At long wavelengths a grating also passes second-order light, which a round filter glass, 15 x 1 mm, stops when this arm swings it behind a monochromator's slit. A 2 W rotary solenoid with a return spring turns the arm 25 degrees; its 6 mm shaft, with two flats 4.4 mm apart and an M3 thread in its end, lies 50 mm below the slit's centre, and its shoulder is 1 mm behind a rotating slit disc that the arm must never touch. The slit is 10 mm high and up to 5.7 mm wide, has to be covered by the glass in one position and wholly free in the other, and 1,200 arms are needed a year.

With only 1 mm between shaft shoulder and slit disc, the arm has to be flat and the glass has to sit on its far side. I cut it from 0.5 mm stainless 304 and blacken it against stray light. It weighs about 2 g, little for a 2 W solenoid and its return spring to move.

The eye is 18 mm across with a 12.5 mm window. That gives the 15 mm glass a ledge 1.25 mm wide to be cemented on, and leaves 1.25 mm beyond each end of the slit on its centreline.

A 25 degree swing moves the eye 2 x 50 x sin 12.5° = 21.6 mm. Its edge is then 12.6 mm from the slit's centre, while the slit's corners reach under 6 mm, so the beam is free.

The shaft hole has two flats 4.5 mm apart, which key the arm to the shaft. From there the arm narrows from 10 to 6 mm towards the eye.

The model, in CadQuery:

```python
"""Filter arm, drawn upside down: the origin is on the shaft's axis, at its shoulder, and -Y points up to the slit.
The glass goes on the face at Z = BLADE_T."""

import cadquery as cq

BLADE_L = 50
BLADE_T = 0.5
BLADE_FLATS = 4.4

window = True

blade = (
    cq.Workplane("XY")
    .polyline([(-5, 5), (5, 5), (3, -BLADE_L), (-3, -BLADE_L)])
    .close()
    .extrude(BLADE_T)
    .edges("|Z")
    .edges(">Y")
    .fillet(4)
)

bore = (
    cq.Workplane("XY")
    .circle(3.05)
    .extrude(BLADE_T)
    .intersect(cq.Workplane("XY").rect(BLADE_FLATS + 0.1, 7).extrude(BLADE_T))
)

ring = cq.Workplane("XY", origin=(0, -BLADE_L, 0))

result = blade.cut(bore).union(ring.circle(9).extrude(BLADE_T))
if window:
    result = result.cut(ring.circle(6.25).extrude(BLADE_T))
```
